- The large wheel of a small spur stage. A gripper's drive has two such stages in a row, and one design should serve both: 8,000 a year.
- Driven by a steel pinion with 14 teeth, module 0.5, pressure angle 20°, profile shift +0.3, at a centre distance of 18 mm.
- Seat on the shaft: Ø5.99, 3.5 mm long, with a flat 2.5 mm from the axis. The wheel is pushed home against the end of the flat.
- The two wheels overlap each other, with their lower faces 4 mm apart along the axes. The nearest casing wall is 16 mm from the axis.
- Worst stage: 91 N at the teeth at full grip, 1.3 N m on the shaft. Up to 2,340 rpm in the other.
- Greased and enclosed.

The centre distance fixes the teeth: 2 × 18 / 0.5 = 72 in all, less 14, leaves 58. A profile shift of −0.3 cancels the pinion's and keeps the 18 mm. The outside is then Ø29.7, which clears the casing by 1.15 mm.

At 3.5 mm wide, the wheel leaves 0.5 mm to the other one, which passes over it. It is a plain disc with no hub and no hole but its bore, so blanks are simple to turn and hob.

The bore is Ø5.97, a press fit of 0.02 mm that keeps the wheel true. A broached flat, with 0.02 mm of play, carries the torque, so the fit does not have to.

The second stage decides the material. 91 N gives an estimated 160 MPa at the roots, which is easy, but about 910 MPa on the flanks. 42CrMo4 is used without hardening after the teeth are cut, so flank wear must be proved in a life test. Blackening protects it in storage.

The model, in build123d:

```python
"""Spur wheel, one for each of the two stages. At full grip the second stage's wheel bears 91 N: 160 MPa at its roots, 910 MPa on its flanks."""

from math import acos, cos, degrees, pi, radians, sin, tan
from build123d import *

SLIP = 0.02
DOWEL_PRESS = 0.01
SPUR_MODULE = 0.5
WHEEL_TEETH = 58
SPUR_SHIFT = 0.3
SPUR_BACKLASH = 0.03
WHEEL_T = 3.5
PRESSURE_ANGLE = 20
WORM_JOURNAL_R = 3
WORM_FLAT = 2.5


def polar(r, angle):
    return Vector(r * cos(radians(angle)), r * sin(radians(angle)))


FROM_LEFT = (Align.MIN, Align.CENTER)


def spaced(count, phase=0):
    return [phase + 360 * k / count for k in range(count)]


WHEEL_SEAT_R = WORM_JOURNAL_R - 0.005


def spur_tip(teeth, shift):
    return SPUR_MODULE * (teeth / 2 + 1 + shift)


def spur_outline(teeth, shift):
    """Involute teeth, one of them on +x."""
    angle, pitch_r, tip = radians(PRESSURE_ANGLE), SPUR_MODULE * teeth / 2, spur_tip(teeth, shift)
    base, root = pitch_r * cos(angle), tip - 2.25 * SPUR_MODULE
    thick, foot = SPUR_MODULE * (pi / 2 + 2 * shift * tan(angle)) - SPUR_BACKLASH, max(base, root)

    def flank(r, middle, side):
        roll = acos(base / max(r, base))
        return polar(r, middle + side * degrees(thick / 2 / pitch_r + tan(angle) - angle - tan(roll) + roll))

    with BuildSketch() as gear:
        with BuildLine():
            for middle in spaced(teeth):
                for side in (1, -1):
                    ThreePointArc(*[flank(r, middle, side) for r in (foot, (foot + tip) / 2, tip)])
                    if root < base:
                        Line(flank(root, middle, side), flank(base, middle, side))
                Line(flank(tip, middle, -1), flank(tip, middle, 1))
                Line(flank(root, middle, 1), flank(root, middle + 360 / teeth, -1))
        make_face()
    return gear.sketch


def wheel_bore():
    with BuildSketch() as bore:
        Circle(WHEEL_SEAT_R - DOWEL_PRESS)
        with Locations((WORM_FLAT + SLIP, 0)):
            Rectangle(2, 8, align=FROM_LEFT, mode=Mode.SUBTRACT)
    return bore.sketch


with BuildPart() as wheel:
    extrude(spur_outline(WHEEL_TEETH, -SPUR_SHIFT), amount=WHEEL_T, dir=(0, 0, 1))
    extrude(wheel_bore(), amount=WHEEL_T, mode=Mode.SUBTRACT)

result = wheel.part
```
